The gimbal of a camera car stands on this plate, which is clamped between rubber pads on a damped plate of 120 × 200 mm.

Datum: the pan axis; x left, y rearward.

- Four pads, 22 mm across, above and below at (±40, ±43). Clamping sleeves of 6 mm pass through and must not touch.
- Pan motor on top: four M3 screws from below on a 36 mm circle, at 45°. Its leads come down at (16, 0), in an 8 mm way.
- Slip ring below: three M2.5 screws on a 19 mm circle, the first at 60°. Its 6 mm rotor passes through the middle.
- Battery on top: 70 × 30 × 16 mm, centred at (14, 73), held by a 20 mm strap. Its leads go down at (−6, 35), in a grommet for an 8 mm hole in 3 mm sheet.
- Hard braking puts 2.6 N m on the plate.
- Stay within the damped plate, which is centred on the pan axis and lies 2.6 mm below. Stops of its safety ropes, 6 mm across and 4 mm high, stand on it at (±53, ±92): keep clear of them.
- 12 a year.

Everything here is a hole pattern in one plane, so a flat laser-cut plate of 6061-T6 is enough. The slip ring's three holes are tapped; the edges are tumbled and the plate is anodised.

It is 3 mm thick, as the grommet asks, and that gives the M2.5 screws more than six turns of thread. The braking moment acts on pads 86 mm apart: 2.6 N m / 86 mm = 30 N a pair. At the motor's screws, 30 mm further in, this gives 0.9 N m on a net width of 103 mm, or about 6 MPa.

The holes for the sleeves are 7 mm, which leaves 0.5 mm all round, so that the plate hangs in rubber only. The plate is 110 mm wide and reaches 96 mm back, which leaves 5 mm of metal behind the rear strap slot. Both slots are 24 mm long for the 20 mm strap. The corners are rounded to 20 mm, which clears the rear rope stops by 1 mm; the front edge ends 3 mm short of the front ones.

The part in CadQuery (millimetres):

```python
"""Foot plate."""

import cadquery as cq

SIDES = (1, -1)
CLEAR = {2.5: 2.9, 3: 3.4, 4: 4.5, 5: 5.3}
STRAP_W = 20
PLATE_T = 3
PAD_AT = [(i * 40, j * 43) for i in SIDES for j in SIDES]
PAD_SLEEVE = 6
FOOT_W, FOOT_FRONT, FOOT_REAR, FOOT_CORNER = 110, -86, 96, 20
GIMBAL_PACK = (70, 30, 16)
GIMBAL_PACK_AT = (14, 73)
PACK_LEAD_HOLE, GROMMET = (-6, 35), (5, 8, 11)  # bore, groove, lips
BASE_PCD = 36
LEAD_WAY = (16, 8)
SLIP_SCREWS = (9.5, 3)  # radius, count

plate = (
    cq.Workplane("XY")
    .moveTo(0, (FOOT_FRONT + FOOT_REAR) / 2)
    .rect(FOOT_W, FOOT_REAR - FOOT_FRONT)
    .extrude(PLATE_T)
    .edges("|Z")
    .fillet(FOOT_CORNER)
)

plate = (
    plate.faces(">Z")
    .workplane(origin=(0, 0, PLATE_T))
    .pushPoints(PAD_AT)
    .hole(PAD_SLEEVE + 1)
    .pushPoints([(0, 0)])
    .hole(8)
    .pushPoints([(LEAD_WAY[0], 0)])
    .hole(LEAD_WAY[1])
    .pushPoints([PACK_LEAD_HOLE])
    .hole(GROMMET[1])
)

for s in SIDES:
    slot = (
        cq.Workplane("XY")
        .box(STRAP_W + 4, 3, PLATE_T, centered=(True, True, False))
        .edges("|Z")
        .fillet(1)
        .translate((GIMBAL_PACK_AT[0], GIMBAL_PACK_AT[1] + s * (GIMBAL_PACK[1] / 2 + 1.5), 0))
    )
    plate = plate.cut(slot)

plate = (
    plate.faces(">Z")
    .workplane(origin=(0, 0, PLATE_T))
    .polarArray(BASE_PCD / 2, 45, 360, 4)
    .hole(CLEAR[3])
)
plate = (
    plate.faces(">Z")
    .workplane(origin=(0, 0, PLATE_T))
    .polarArray(SLIP_SCREWS[0], 60, 360, SLIP_SCREWS[1])
    .hole(2.5)
)

result = plate
```
